A 250 g laser scanner has to sit level at the front of a mobile robot's base, and this part carries it. Take the scanner's centre as datum, with heights from the steel chassis plate below. The scanner's 60 × 60 mm underside lies 78.65 mm up and has four M3 threads at ±22 mm both ways. The plate offers two M4 threads, 40 mm apart, 52 mm behind the centre. A motor driver's case starts 63 mm behind the centre, and a cover leaves 31.5 mm in front and to each side. The scanner sees 25 m, so tilt matters; allow for 5 g jolts. Indoors, 100 a year.

The threads lie behind the scanner, so the simplest shape is a Z: a foot running back, an upright, and a shelf running forward under the scanner. One strip of 1.9 mm mild steel, 60 mm wide, laser-cut, bent twice and powder-coated, does it without a weld.

The upright stands 37 mm behind the scanner's centre. A vertical 5 g jolt gives 12.3 N × 37 mm = 455 N mm on a section of 60 × 1.9² / 6 = 36 mm³, or 13 MPa. A fore-and-aft one is worse: with the scanner's mass some 30 mm above its underside, it gives 12.3 N × 109 mm = 1340 N mm at the foot, or 37 MPa, still far below the steel's yield of 235 MPa. Stiffness matters more: under the scanner's own weight the upright leans about 0.06°, some 25 mm at 25 m. The bends matter most: a press brake holds each to about ±0.5°, so the shelf can come out 1° off level, or 440 mm at 25 m. The scanner must therefore be levelled at assembly, with shim washers between shelf and scanner on the M3 screws; 1° takes 0.8 mm across their 44 mm.

The foot ends 60 mm behind the centre, 3 mm short of the driver. Its screws stand 14 mm from the upright, which keeps their 7 mm heads out of the 2 mm bend. All six holes are plain clearance holes, since both neighbours have the threads.

CAD program (build123d, mm):

```python
"""Scanner stand, in the robot's frame: -y is the front, the scanner's centre is at x = 0, y = -185, and the chassis plate's top is at z = 91.35."""

import math
from functools import cache
from build123d import *

PLATE_T = 6.35  # steel plates of the frame
CHASSIS_Z = 85
CHASSIS_TOP = CHASSIS_Z + PLATE_T
SCANNER_Y, SCANNER_Z = -185, 170
STRAP_T = 1.9
METRIC = {2: (0.4, 2.2, 4.2, 3.8, 1.5), 2.5: (0.45, 2.9, 4.8, 4.5, 2), 3: (0.5, 3.4, 5.8, 5.5, 2.5), 4: (0.7, 4.5, 7.5, 7, 3), 5: (0.8, 5.5, 9, 8.5, 4), 6: (1, 6.6, 11, 10, 5), 8: (1.25, 9, 14, 13, 6)}
UP = (0, 0, 1)
DOWN = (0, 0, -1)
CUT = Mode.SUBTRACT


def spot(point, way=UP):
    """A place on a face; way points out of the material."""
    return Location(Plane(point, z_dir=way))


def square(x, y=None):
    return [(a * x / 2, b * (y or x) / 2) for a in (1, -1) for b in (1, -1)]


def outline(points, plane=Plane.XY):
    """A flat face through corners (u, v) or (u, v, radius)."""
    face = Face(Wire.make_polygon([p[:2] for p in points]))
    for radius in sorted({p[2] for p in points if len(p) > 2}):
        face = face.fillet_2d(radius, [v for v in face.vertices() if any(p[2:] == (radius,) and math.dist(p[:2], (v.X, v.Y)) < 1e-5 for p in points)])
    return plane * (face if face.normal_at().Z > 0 else -face)


def half_section(points, edge=0.3):
    """The half section (radius, z) of a round piece, with a lead-in chamfer on each outside corner."""
    points = [p for k, p in enumerate(points) if p != points[k - 1]]
    turn, out = sum(a[0] * b[1] - a[1] * b[0] for a, b in zip(points, points[1:] + points[:1])), []
    for k, p in enumerate(points):
        a, b = Vector(p) - Vector(points[k - 1]), Vector(points[(k + 1) % len(points)]) - Vector(p)
        sharp = p[0] > 0 and a.cross(b).Z * turn > 0 and abs(a.dot(b)) < 1e-6 and min(a.length, b.length) >= 2.9 * edge > 0
        out += [Vector(p) - a.normalized() * edge, Vector(p) + b.normalized() * edge] if sharp else [Vector(p)]
    return Face(Wire.make_polygon([(v.X, 0, v.Y) for v in out]))


def round_body(points, edge=0):
    return Solid.revolve(half_section(points, edge), 360, Axis.Z)


def sink(places, points):
    tool = round_body(points)
    add([at * tool for at in places], clean=False, mode=CUT)


def cleared(places, d, depth, counterbore=0.0):
    """Clearance holes for screws of size d; the head bears on the place, under so much counterbore."""
    hole, head = METRIC[d][1] / 2, METRIC[d][2] / 2
    sink(places, [(0, -depth), (hole, -depth), (hole, 0), *([(head, 0), (head, counterbore)] if counterbore else []), (0, counterbore)])


def folded(line, thickness, radius, plane):
    """The section of a bent strip; line is the middle of the sheet, from corner to corner."""
    points, sides = [Vector(p) for p in line], ([], [])
    ways = [(b - a).normalized() for a, b in zip(points, points[1:])]
    for k, p in enumerate(points):
        a, b = ways[max(k - 1, 0)], ways[min(k, len(ways) - 1)]
        left = Vector(-a.Y - b.Y, a.X + b.X) / (1 + a.dot(b)) * thickness / 2
        for side, s in zip(sides, (1, -1)):
            q = p + left * s
            side.append((q.X, q.Y) if a == b else (q.X, q.Y, radius if a.cross(b).Z * s > 0 else radius + thickness))
    return outline(sides[0] + sides[1][::-1], plane)


def beside(x):
    """The plane at x that is drawn in y and z."""
    return Plane.YZ.offset(x)


def stand_screws():
    return [spot((x, SCANNER_Y + 52, CHASSIS_TOP + STRAP_T)) for x in (20, -20)]


def scanner_screws():
    return [spot((x, SCANNER_Y + y, SCANNER_Z - STRAP_T), DOWN) for x, y in square(44)]


STRAP_FOOT = CHASSIS_TOP + STRAP_T / 2
STAND_LINE = [(SCANNER_Y + 60, STRAP_FOOT), (SCANNER_Y + 37, STRAP_FOOT), (SCANNER_Y + 37, SCANNER_Z - STRAP_T / 2), (SCANNER_Y - 30, SCANNER_Z - STRAP_T / 2)]
STAND_W = 60
BEND_R = 2


@cache
def make_scanner_stand():
    with BuildPart() as stand:
        extrude(folded(STAND_LINE, STRAP_T, BEND_R, beside(-STAND_W / 2)), STAND_W)
        cleared(stand_screws(), 4, STRAP_T)
        cleared(scanner_screws(), 3, STRAP_T)
    return stand.part


result = make_scanner_stand()
```
